This part links the lead screw of a pipette's motor to the pot magnet that carries the piston, and moves 3.5 mm toward the tip and 23 mm back from zero volume. With the magnet's rear face as datum, the magnet has an M3 thread 6 mm deep; an 8 mm long plastic slider with a 4.92 mm bore has its lower face at 66.5 mm; and the lead screw's M3 end, 5 mm long, seats at 74.5 mm. At zero volume the rod passes through a 6.24 mm hole from 52.5 to 54.5 mm and a 6.3 mm hole from 60.5 to 63 mm, which guide it throughout. The motor pushes with up to 35 N, and a user who pulls the piston straight off loads the rod with up to 60 N; it works at 4 to 40 °C in moist air, and we need 10,000 a year.

A straight, smooth rod with a thread at each end does this job, so it is turned from 6 mm stainless 303 bar. That steel cuts easily and does not rust in moist air. The bar's own diameter is the sliding surface, with 0.12 and 0.15 mm of play a side in the two guides.

The 6 mm length runs for 66.5 mm. At the lowest position its end is just level with the upper guide's far face, so the rod never loses support.

There it steps down to 5 mm, a press fit in the slider's 4.92 mm bore. The shoulder sets the slider's place.

The magnet's end is an M3 stud 5 mm long, with a 2.3 mm relief that lets the shoulder seat flat. This is the weakest section: 60 N/(π x 1.15²) = 14 MPa. The other end is tapped M3 for 6.5 mm, so the lead screw's 5 mm end seats before the thread runs out.

CAD program (CadQuery, mm):

```python
"""Push rod. M3 into the pot magnet, knurled under the slider, tapped M3 for the lead screw"""

import cadquery as cq

PISTON_X = 63
PISTON_FLOOR = 2
MAGNET_L = 11.5
PURGE, OVERRUN = 3, 0.5
FOOT_X = 137
PLATE_T = 2.5
SLIDER_X, SLIDER_L = FOOT_X + PLATE_T + PURGE + OVERRUN, 8
PUSH_ROD_X, PUSH_ROD_D, PUSH_ROD_END = PISTON_X + PISTON_FLOOR + MAGNET_L, 6, 5
PUSH_ROD_THREAD, PUSH_ROD_STUD, RELIEF_D, RELIEF_L = 3, 5, 2.3, 1.1
PUSH_ROD_L = SLIDER_X + SLIDER_L - PUSH_ROD_X


def turned(outline):
    """A round piece along Z from its half outline (radius, z)."""
    return cq.Workplane("XZ").polyline(outline).close().revolve(360, (0, 0, 0), (0, 1, 0))


r, end, stud, seat = PUSH_ROD_D / 2, PUSH_ROD_END / 2, PUSH_ROD_THREAD / 2, PUSH_ROD_L - SLIDER_L

result = turned([
    (0, -PUSH_ROD_STUD),
    (stud - 0.4, -PUSH_ROD_STUD),
    (stud, 0.4 - PUSH_ROD_STUD),
    (stud, -RELIEF_L),
    (RELIEF_D / 2, -RELIEF_L),
    (RELIEF_D / 2, 0),
    (r, 0),
    (r, seat),
    (end, seat),
    (end, PUSH_ROD_L - 0.3),
    (end - 0.3, PUSH_ROD_L),
    (stud, PUSH_ROD_L),
    (stud, PUSH_ROD_L - 6.5),
    (1.25, PUSH_ROD_L - 6.5),
    (1.25, PUSH_ROD_L - 8.5),
    (0, PUSH_ROD_L - 9.25),
])
```
